Close both ends of a desktop robot's hollow beam with one design, 2,400 pieces a year. From the middle of the beam's end face, with x outward, y rearward and z up, the beam spans y = -44.5 to 46 mm and z = ±57, carries a slotted rib on top at y = 14 to 36 that rises to z = 65 and may stay open, and has M4 threads at y = ±36, z = ±51. The column below ends flush at x = 5, with a groove 25 mm wide and 1 mm deep up the middle of its outer face. At the right end the head of an M4 screw bears on the cover at y = 0, z = 0 and pulls inward with 160 N to tension a belt. Two screws in the beam's front, 5 mm in from the end, should be hidden; the moving head stays 45 mm away from the end.

The outline seen from above is the same over the whole height, so I extrude it upright in 6063-T6, saw it to 114 mm, counterbore it and anodise it. The plate is 5 mm thick and ends flush with the column. The column's groove carries on up its face.

A leg 1.5 mm thick turns the front corner and runs 16 mm along the beam, over the two screws and well short of the head.

The belt's screw pulls in the middle of a plate held at its corners. Over 102 mm the moment is 160 x 102 / 4 = 4,080 N mm. The full-thickness strips beside the groove alone keep that under 20 MPa. Counterbores 2.4 mm deep from the outer face sink the button heads, 2.2 mm high, below it. The middle one lies in the groove and is only 1.4 mm deep there, so its head stands 0.8 mm out of the groove's floor.

All holes lie symmetrically about mid-height, so the piece turned over fits the left end, where the middle hole stays empty.

CAD program (CadQuery, mm):

```python
"""End cover."""

import cadquery as cq

CLEAR = {3: 3.4, 4: 4.5, 5: 5.5, 6: 6.6, 8: 9.0}


def pair(offset, middle=0):
    return [middle - offset, middle + offset]


JACK_DEPTH = 18
COLUMN_D = 92
COLUMN_CORNER = 5
BAND_HALF, BAND_SINK = 12.5, 1
END_COVER_T, END_COVER_LEG, END_COVER_SKIN = 5, 16, 1.5
BEAM_H = 114
BEAM_FRONT = -COLUMN_D / 2 + END_COVER_SKIN
Y_FACE = -18
END_SCREWS = (36, 51)
END_COVER_HOLES = {
    "corners": [(y, z) for y in pair(END_SCREWS[0]) for z in pair(END_SCREWS[1])],
    # The jack screw only tensions the belt, with about 160 N; it is never tightened home.
    "jack": [(Y_FACE + JACK_DEPTH, 0)],
}


def end_cover_section():
    t, half = END_COVER_T, COLUMN_D / 2
    band = [(t, -BAND_HALF), (t - BAND_SINK, -BAND_HALF), (t - BAND_SINK, BAND_HALF), (t, BAND_HALF)]
    corners = [(-END_COVER_LEG, -half), (t, -half), *band, (t, half), (0, half), (0, BEAM_FRONT), (-END_COVER_LEG, BEAM_FRONT)]
    return cq.Workplane("XY").polyline(corners).close()


cover = end_cover_section().extrude(BEAM_H / 2, both=True)
for x, y, radius in [
    (-END_COVER_LEG, -COLUMN_D / 2, 0.5),
    (END_COVER_T, -COLUMN_D / 2, COLUMN_CORNER),
    (END_COVER_T, COLUMN_D / 2, 3.5),
]:
    cover = cover.edges(cq.selectors.NearestToPointSelector((x, y, 0))).fillet(radius)

cover = (
    cover.copyWorkplane(cq.Workplane("YZ", origin=(END_COVER_T, 0, 0)))
    .pushPoints(END_COVER_HOLES["corners"] + END_COVER_HOLES["jack"])
    .cboreHole(CLEAR[4], 8.2, 2.4)
)

result = cover
```
